Machine builders lead air hoses and cables along a robot's upper arm to the tool. This piece gives them a first hold, on top of the elbow's front end.

- It sits on a flat pad, about 49 wide at its front edge. Two M6 threads, 34 apart across the arm, lie 22 behind the pad's front edge and are 11 deep.
- The hoses pass along the arm, 25 to 30 above the pad, near its front edge.
- They run through a bought rubber grommet, made for a ø16 hole in 4 mm sheet, with a ø24 lip.
- The hoses pull with up to 100 N along the arm.
- Coolant and chips reach it. 1,500 are needed a year.

The grommet fixes the sheet at 4 mm. In S235 that is ample: 100 N at 27 mm above the pad gives 2,700 / (48 × 4² / 6) = 21 MPa at the foot of the upright.

So the tab is a plain angle, laser-cut and bent once, 48 mm wide to stay on the pad. The foot reaches 29 mm back and takes both M6 screws in a row 20 mm behind the upright's face, where their heads clear the bend. The upright is 42 mm high. Its 16 mm eye sits at 27 mm, so the grommet's lip has 15 mm under it and 3 mm of steel above.

The top corners are rounded by 5 mm, since hands and hoses brush past them. The piece is tumbled and powder-coated.

The model, in CadQuery:

```python
"""Dress tab. X runs back along the arm from the upright's front face, which stands 2 behind the pad's front edge; Z runs up from the pad."""

import math
import cadquery as cq

CLEAR = {3: 3.4, 4: 4.5, 5: 5.5, 6: 6.6, 8: 9, 10: 11, 12: 13.5, 16: 18}
t, width, height = 4, 48, 42
foot = 29
holes = [(20, -17), (20, 17)]
DRESS_EYE, DRESS_EYE_Z = 16, 27
BRACKET_CORNER = 5

half = width / 2
diagonal = math.sqrt(0.5)

result = (
    cq.Workplane("XZ")
    .moveTo(0, height)
    .lineTo(0, 2 * t)
    .threePointArc((2 * t * (1 - diagonal), 2 * t * (1 - diagonal)), (2 * t, 0))
    .lineTo(foot, 0)
    .lineTo(foot, t)
    .lineTo(2 * t, t)
    .threePointArc((t * (2 - diagonal), t * (2 - diagonal)), (t, 2 * t))
    .lineTo(t, height)
    .close()
    .extrude(half, both=True)
    .edges("|X and >Z")
    .fillet(BRACKET_CORNER)
    # foot holes
    .copyWorkplane(cq.Workplane("XY"))
    .pushPoints(holes)
    .circle(CLEAR[6] / 2)
    .cutBlind(t)
    # eye
    .copyWorkplane(cq.Workplane("YZ", origin=(0, 0, DRESS_EYE_Z)))
    .circle(DRESS_EYE / 2)
    .cutBlind(t)
)
```
